This piece holds the live rod of a 50 ohm vacuum feedthrough inside its earthed shell and forms part of the vacuum wall. Datum: the ledge it stands on, vacuum side positive.
- Metal sleeve: ledge bored 6.1 mm; 6.8 bore from 0 to 2.6. Braze here, leaving room for a 0.4 wire ring on top.
- Metal cap: 4.5 bore from 8.7 to 10.2, standing on the insulator's end at 10.2. Another 0.4 ring must lie just before the cap.
- Rod: 2.2 socket from -11.7, necked to 1.8 from 0 to 4.0, then 2.6. Its shoulder stands on the insulator at 4.0. Limit the socket fingers' spread.
- Earthed bore 6.0 at -6.65 to -5.5; do not touch it.
- Braze clearance 0.1 on diameter, coating included.
- 500 V; 25 N sideways on the rod at 28.6.
- Bakes at 450 °C; 2,000 a year.

Alumina insulates, holds vacuum and bears the bake. The shape is too slender for a rigid die, so it is pressed isostatically, fired and ground outside. Two metallised bands take the braze, with bare ceramic between.

Its permittivity is high, so the nose is thin: 3.7 mm outside, 2.4 inside, giving about 47 ohms in the 6.0 bore. It starts at -10.7 and stands 0.1 a side off the socket, which stops the fingers spreading far.

The flange is 6.7 across and 2 long, leaving 0.6 of sleeve for the ring. A 5.3 stem steps to a 4.4 spigot at 8.3, which makes the seat for the cap's ring. At that step the side load gives 25 × 20.3 / 6.8 = 75 MPa, which alumina bears.

The bore opens to 2.9 at 4.0, and the step takes the rod's shoulder. It is left as fired, hence the loose fit. Corners beside the flange have 0.5 radii, and outer edges are chamfered against chipping.

The part in build123d (millimetres):

```python
"""Insulator. z is 0 at the nose's tip and grows towards the vacuum; the brief's datum, the ledge, is at z = 10.7.

Names in _AT are depths from the mouth of the earthed shell, which lies 15 before the ledge.
"""

from build123d import *

SHELL_L = 26.3
CAP_OUT = 4.4
NOSE_AT, NOSE_D, NOSE_BORE = 4.3, 3.7, 2.4  # behind the socket's bare tip, ceramic limits the fingers' spread
CERAMIC_PLAY = 0.1
SLEEVE_BORE = 6.8
FLANGE_AT, FLANGE_L, STEM_D, SPIGOT_D = 15, 2, 5.3, 4.4  # the cap's braze ring lies on the step to the spigot
STEM_BORE = 2.9  # clears the pin as fired
CERAMIC_CHAMFER, CERAMIC_R, SPIGOT_R = 0.1, 0.5, 0.2
CAP_L = 7
CAP_LAP = 1.5
NECK_L = 4
CERAMIC_WIRE = 0.4
CAP_AT = SHELL_L + CAP_OUT - CAP_L
FLANGE_D, FLANGE_Z = SLEEVE_BORE - CERAMIC_PLAY, FLANGE_AT - NOSE_AT
STEM_Z, STOP_Z = FLANGE_Z + FLANGE_L, FLANGE_Z + NECK_L
SPIGOT_Z, INSULATOR_L = CAP_AT - CERAMIC_WIRE - NOSE_AT, CAP_AT + CAP_LAP - NOSE_AT


def half_section(*points):
    """The face to revolve about z, from (diameter, z) corners."""
    with BuildSketch(Plane.XZ) as section:
        Polygon(*[(d / 2, z) for d, z in points], align=None)
    return section.sketch


def rims(part, z):
    """The circular edges at height z, smallest first."""
    return part.edges().filter_by(GeomType.CIRCLE).filter_by_position(Axis.Z, z - 0.01, z + 0.01).sort_by(SortBy.RADIUS)


with BuildPart() as insulator:
    revolve(half_section((NOSE_BORE, 0), (NOSE_D, 0), (NOSE_D, FLANGE_Z), (FLANGE_D, FLANGE_Z), (FLANGE_D, STEM_Z),
                         (STEM_D, STEM_Z), (STEM_D, SPIGOT_Z), (SPIGOT_D, SPIGOT_Z), (SPIGOT_D, INSULATOR_L),
                         (STEM_BORE, INSULATOR_L), (STEM_BORE, STOP_Z), (NOSE_BORE, STOP_Z)))
    fillet([rims(insulator, z)[0] for z in (FLANGE_Z, STEM_Z)], CERAMIC_R)
    fillet(rims(insulator, SPIGOT_Z)[0], SPIGOT_R)
    chamfer([rims(insulator, z)[-1] for z in (0, FLANGE_Z, STEM_Z, SPIGOT_Z, INSULATOR_L)], CERAMIC_CHAMFER)

result = insulator.part
```
